Behind a rotary tiller hangs a flap of 3 mm steel sheet that levels the soil. Two sprung rods hold it, and each rod is pinned between a pair of lugs on the flap. We need that lug.

Measure backward along the sheet from the crossways fold on the flap's underside, and upward from its upper face. The rod's M12 bolt lies 72 mm behind the fold and 87 mm above the face. The sheet turns up again 98 mm behind the fold. Between the two lugs of a pair, a spacer sleeve 52 mm long and 16 mm in diameter is clamped by the bolt. The rod's eye, 24 mm across, turns on this sleeve.

If the tiller is set down on its flap, each lug takes about 1 kN along the rod, which lies 32 degrees from the sheet. Soil and wet are constant. With four on a machine, that makes 2,000 a year.

A plain plate standing on edge takes this load best, since it acts in the plate's own plane. I use S235, 6 mm thick, laser-cut with its bolt hole, so a lug needs no other work before it is welded on.

The foot is 62 mm long, from 14 to 76 mm behind the fold, and keeps the weld off both bends of the sheet. From there the lug narrows to a round head with a radius of 15 mm.

Of the 1 kN, 0.85 kN acts along the sheet at a height of 87 mm, and 0.53 kN square to it, 27 mm behind the foot's middle. Together they make 88 N m. The foot has 6 × 62² / 6 = 3,840 mm³, so that is about 23 MPa. The long foot also spreads the force over the thin flap.

The hole is 12.3 mm. The bolt clamps lug, sleeve and lug together, so the rod's eye turns on the sleeve and doesn't wear the hole.

CAD program (FreeCAD, mm):

```python
"""Flap lug. The origin is the middle of the bolt hole, on one face of the plate; x points forward and y up.

The sheet under the foot rises 22 degrees toward the rear. HINGE and LUG_PIN are measured forward and up from the machine's own origin.
"""

import math
import FreeCAD as App
import Part
from FreeCAD import Vector


def polar(centre, radius, angle):
    return centre[0] + radius * math.cos(math.radians(angle)), centre[1] + radius * math.sin(math.radians(angle))


def heading(a, b):
    return math.degrees(math.atan2(b[1] - a[1], b[0] - a[0]))


def plus(a, b):
    return a[0] + b[0], a[1] + b[1]


def less(a, b):
    return a[0] - b[0], a[1] - b[1]


HINGE = (-551, 556)
HINGE_D = 22
FLAP_T = 3
FLAP_LINE = [(0, HINGE_D / 2), (-266, -24), (-357, 13), (-344, 47)]  # underside, from the hinge
LUG_T = 6
LUG_PIN = (-850, 643)


def outline(points):
    """A polygon."""
    corners = [Vector(x, y, 0) for x, y in points]
    return Part.Face(Part.makePolygon(corners + corners[:1]))


_, fold, heel, _ = [plus(HINGE, p) for p in FLAP_LINE]
way = heading(fold, heel)
foot = lambda s: less(polar(polar(fold, s, way), FLAP_T, way - 90), LUG_PIN)

plate = outline([foot(14), polar((0, 0), 15, 5), polar((0, 0), 15, 165), foot(76)]).extrude(Vector(0, 0, LUG_T))
eye = Part.makeCylinder(30.2 / 2, LUG_T)
eye.rotate(Vector(0, 0, 0), Vector(0, 0, 1), -90)  # the seam lies inside the plate
lug = plate.fuse(eye).removeSplitter()
lug = lug.cut(Part.makeCylinder(12.3 / 2, LUG_T + 2, Vector(0, 0, -1)))

result = lug
Part.show(result)
```
